The suction fan of a window cleaning robot needs its bladed wheel. A separate flat shroud closes the blades. Datum: fan axis, z = 0 at the shroud's inner face, z rising toward the motor.

- Duty: 24,000 rpm, clockwise seen from the motor, about 3.7 kPa, torque 0.017 N m and 0.04 N m at most.
- Shroud: 60 mm across with a 24 mm eye. A rim of 13 mm radius rises 0.6 mm above z = 0 and centres it. Its grooves are 0.5 mm deep.
- Hub insert: a knurled brass bush, 5 mm across and 6 mm long, from z = 3.3 to 9.3, with a groove round it. A nut clamps it on the shaft.
- Motor screw heads come down to z = 8.4, between 7.5 and 12.5 mm radius. The housing's roof is at z = 10.5.
- The air is damp and carries fine lint.
- Yearly need: 60,000, balanced after joining.

At 60 mm across, 24,000 rpm gives a tip speed of 75 m/s. The hoop stress in a thin ring at that speed is 1,360 x 75² = 7.7 MPa, which glass-filled nylon carries easily. It can be moulded straight round the bush.

Nine blades curve backward through 55°, from just outside the shroud's rim almost to the plate's edge. They are 1.3 mm thick at the plate and taper by 0.7° a side for release. Their free edges run 0.5 mm past the datum. That material melts into the shroud's narrower grooves when the two are welded ultrasonically.

The back plate is 1.4 mm thick and ends at 7.2 mm, which leaves 1.2 mm under the motor's screw heads. The hub alone rises higher. It is only 8 mm across there, so it passes inside the ring of heads. Its ends are flush with the bush, so the nut clamps brass and not nylon.

The part in CadQuery (millimetres):

```python
"""Impeller. Back plate, hub and blades; the blades enter the shroud at z = 0."""

import math
import cadquery as cq


def polar(radius, degrees):
    return radius * math.cos(math.radians(degrees)), radius * math.sin(math.radians(degrees))


IMPELLER_R, EYE_R, BLADES, BLADE_SWEEP = 30, 12, 9, 55
BLADE_H = 5.8
PLATE_T = 1.4
BLADE_T, SHEAR_JOINT = 1.3, (0.5, 0.25)  # depth and interference of the blades' weld in the shroud
HUB_FROM, HUB_R = 3.3, 4  # above the blades' edges, so that the nut stays clear of the inlet
BUSH_D = 5
BUSH_L = 6
BUSH_GROOVE = (2.2, 1.5, 0.4)


def turned(profile, angle=360, origin=(0, 0, 0), x_dir=(1, 0, 0)):
    """A section of (radius, height) corners revolved about Z, or about a parallel axis through origin, from x_dir on."""
    x_dir = cq.Vector(x_dir)
    plane = cq.Plane(origin, x_dir, x_dir.cross(cq.Vector(0, 0, 1)))
    return cq.Workplane(plane).polyline(profile).close().revolve(angle, (0, 0), (0, 1))


def blade_body(thickness, z0, z1, draft):
    """An arc-shaped blade with round ends from z0 to z1; it narrows toward z1 by the draft."""
    arc = cq.Edge.makeThreePointArc(
        cq.Vector(EYE_R + 1.7, 0),
        cq.Vector(*polar(22, 0.62 * BLADE_SWEEP)),
        cq.Vector(*polar(IMPELLER_R - 1.3, BLADE_SWEEP)),
    )
    center, r = arc.arcCenter(), arc.radius()
    start, end = arc.startPoint(), arc.endPoint()
    w0 = thickness / 2
    w1 = w0 - abs(z1 - z0) * math.tan(math.radians(draft))

    middle = turned(
        [(r - w0, z0), (r + w0, z0), (r + w1, z1), (r - w1, z1)],
        math.degrees(arc.Length() / r),
        center,
        start - center,
    )
    round_end = [(0, z0), (w0, z0), (w1, z1), (0, z1)]
    return (
        middle
        .union(turned(round_end, 180, start, center - start))
        .union(turned(round_end, 180, end, end - center))
    )


def bush_body():
    r, (start, width, depth) = BUSH_D / 2, BUSH_GROOVE
    return turned([(0, 0), (r, 0), (r, start), (r - depth, start), (r - depth, start + width), (r, start + width), (r, BUSH_L), (0, BUSH_L)])


back, top = BLADE_H + PLATE_T, HUB_FROM + BUSH_L
impeller = turned([(0, HUB_FROM), (HUB_R, HUB_FROM), (HUB_R + 0.1, BLADE_H - 1), (HUB_R + 1.2, BLADE_H), (IMPELLER_R, BLADE_H), (IMPELLER_R, back), (HUB_R + 0.6, back), (HUB_R + 0.1, back + 0.5), (HUB_R, top), (0, top)])

blade = blade_body(BLADE_T, BLADE_H, -SHEAR_JOINT[0], 0.7)
for k in range(BLADES):
    impeller = impeller.union(blade.rotate((0, 0, 0), (0, 0, 1), 360 * k / BLADES))

result = impeller.cut(bush_body().translate((0, 0, HUB_FROM)))
```
